Inside each main beam of a heavy floor cart we need a stiffener directly above the drive axle. The beam is a welded box. At that point its webs are 180 mm apart inside and its flanges 213 mm apart. The wheel below pushes up with as much as 94 kN, through a seat under the lower flange, and the stiffener must keep the flanges apart and the section square.

The box is built on one web. The second web goes on last, so the stiffener cannot be reached from that side. Air warmed by welding must be able to pass along the beam. Quantity: 120 a year.

A flat plate that fills the box does this: 180 × 213, laser-cut from 10 mm S235. It is welded to both flanges and to the first web. The closing web only comes up against its free edge.

A round hole of 30 in the middle lets air pass between the compartments. It also makes the weakest section. If the rib had to carry the whole wheel load as a post, 94 kN on 150 × 10 mm would be 63 MPa, against a yield of 235. In fact the webs take most of it. There is nothing to bend or machine.

The model, in CadQuery:

```python
"""Drive rib."""

import cadquery as cq

HEIGHT = 710
MAT_T = 20
DECK_T = 12
DECK_Z = HEIGHT - MAT_T
FRAME_Z = DECK_Z - DECK_T
BEAM_W = 200
WEB_T = 10
FLANGE_T = 15
RIB_VENT = 30
DRIVE_BEAM_Z = 435

beam_underside = DRIVE_BEAM_Z

rib = (
    cq.Workplane("XY")
    .rect(BEAM_W - 2 * WEB_T, FRAME_Z - beam_underside - 2 * FLANGE_T)
    .circle(RIB_VENT / 2)
    .extrude(WEB_T)
)

result = rib
```
